We need a door for the curved front of a hospital cart, giving access to a small electrical hub. Heights are from the floor. Radii and angles are about the upright axis of the front's curve, 56 mm behind the cabinet's own axis; angles count from the middle plane.

It closes against an ABS shell of outer radius 235 mm, whose opening spans ±35° and 227 to 588 mm. Round it lies a frame whose face is at radius 238. The frame's opening spans ±38.2° and 214.3 to 594.7 mm, with R12 corners.

Two ABS hinges attach at one edge. A cup for the fingers sits behind the door, centred at 554.8 mm; its mouth is 126 × 46 mm and its body 142 × 60, and its walls run straight back to a floor 23 mm behind the middle of the sheet. A 25 N magnet holds on the cup's back. The door should look flush and be wipeable. 60 a year.

A single curve between a shell and a flush frame calls for sheet: 3 mm ABS, laser cut and bent hot, so that its outer face comes to radius 238, level with the frame. ABS also takes the cement of the ABS hinges.

The leaf spans ±38° and 215 to 594 mm, with R12 corners. That leaves 0.7 mm above and below and 0.8 mm at the sides. It overlaps the shell's opening by 12 mm at the bottom and sides and by 6 mm at the top, so the shell itself is the door's stop.

The finger opening is 130 × 38 mm. Its bottom and sides lie just outside the cup's mouth, so no sharp sheet edge overhangs it there. Its upper edge, at 568.8 mm, hangs 9 mm over the mouth as a lip to pull on, and is scraped to R1 on both faces. The cup's walls are straight, so behind an opening as high as the mouth the fingers find nothing to hook: against the 25 N magnet they have only friction, and at a coefficient of 0.3 must press on the walls with 83 N. The opening's other edges, sharp in the model, are broken by hand by 0.3 mm outside and stay square inside, where the cup is bonded. For that, 6 mm of the cup's rim remains below the opening and about 7 mm at the sides and above. The magnet pulls only 14 mm below the lip's edge, so opening the door hardly bends it.

CAD program (build123d, mm):

```python
"""Door. z is the height from the floor and the front faces -Y; the axis of its curve stands at x = 0, y = 56, and the cabinet's own at the origin."""

from math import cos, degrees, radians, sin, tan
from types import SimpleNamespace as Sizes
from build123d import *

X = Vector(1, 0, 0)
Z = Vector(0, 0, 1)
CABINET = Sizes(apex=179, front_r=235, front_angle=42, flat=4, corner_r=50, foot=200, top=800, seam=42, wall=3)
BULKHEAD_T = 9.53
BULKHEAD_Z = (200, 550, 745)
DOOR = Sizes(frame=41.5, leaf=38, opening=35, low=203, high=606, border=12, pull=(130, 48), pull_depth=26)


def outline(points):
    """A sketch through (x, y); a third number rounds that corner, or chamfers it if negative."""
    with BuildSketch() as sketch:
        corners = [p[:2] for p in points]
        area = sum(a[0] * b[1] - a[1] * b[0] for a, b in zip(corners, corners[1:] + corners[:1]))
        Polygon(*corners[::1 if area > 0 else -1], align=None)
        for x, y, size in (p for p in points if len(p) == 3):
            corner = sketch.vertices().sort_by_distance((x, y, 0))[0]
            fillet(corner, size) if size > 0 else chamfer(corner, -size)
    return sketch.sketch


def pad(sketch, low, high, plane=Plane.XY, mode=Mode.ADD, taper=0):
    extrude(plane.offset(low) * sketch, high - low, dir=plane.z_dir, taper=taper, mode=mode)


def pocket(sketch, low, high, plane=Plane.XY):
    pad(sketch, low, high, plane, Mode.SUBTRACT)


def course(start, heading, legs, inset=0):
    """Edges of a path that turns left: a number is a straight, (radius, angle) a bend. inset shifts it to the left."""
    way = X.rotate(Axis.Z, heading)
    here, edges = Vector(*start) + Z.cross(way) * inset, []
    for leg in legs:
        if isinstance(leg, tuple):
            centre = here + Z.cross(way) * (leg[0] - inset)
            edges.append(Edge.make_three_point_arc(*(centre + (here - centre).rotate(Axis.Z, leg[1] * k / 2) for k in range(3))))
            way = way.rotate(Axis.Z, leg[1])
        else:
            edges.append(Edge.make_line(here, here + way * leg))
        here = edges[-1] @ 1
    return edges


def bent_section(start, heading, legs, t):
    outer, inner = course(start, heading, legs), course(start, heading, legs, t)
    return Face(Wire([*outer, *inner, Edge.make_line(outer[0] @ 0, inner[0] @ 0), Edge.make_line(outer[-1] @ 1, inner[-1] @ 1)]))


def door_course(angle):
    r = CABINET.front_r + CABINET.wall
    return (-r * sin(radians(angle)), CABINET.front_r - CABINET.apex - r * cos(radians(angle))), -angle, [(r, 2 * angle)]


def window(angle, low, high):
    """An opening in the cabinet's curved front, cut square to the sheet."""
    centre, far = CABINET.front_r - CABINET.apex, CABINET.front_r + 20
    pocket(outline([(0, centre), (-far * tan(radians(angle)), centre - far), (far * tan(radians(angle)), centre - far)]), low, high)


PULL_Z = BULKHEAD_Z[1] + BULKHEAD_T / 2
PULL_ANGLE = degrees(DOOR.pull[0] / 2 / CABINET.front_r)
PULL_TOP = PULL_Z + DOOR.pull[1] / 2
LIP = Sizes(h=10, r=1)  # hangs 9 over the cup's mouth, for the fingers to pull on

with BuildPart() as door:
    pad(bent_section(*door_course(DOOR.leaf), CABINET.wall), DOOR.low + DOOR.border, DOOR.high - DOOR.border)
    fillet([e for e in door.edges() if abs(e.length - CABINET.wall) < 0.01], DOOR.border)
    window(PULL_ANGLE, PULL_Z - DOOR.pull[1] / 2, PULL_TOP)
    with BuildPart() as lip:  # fills the top of the window again, with its lower edges rounded
        pad(bent_section(*door_course(PULL_ANGLE), CABINET.wall), PULL_TOP - LIP.h, PULL_TOP)
        fillet(lip.edges().group_by(Axis.Z)[0].filter_by(GeomType.CIRCLE), LIP.r)

result = door.part
```
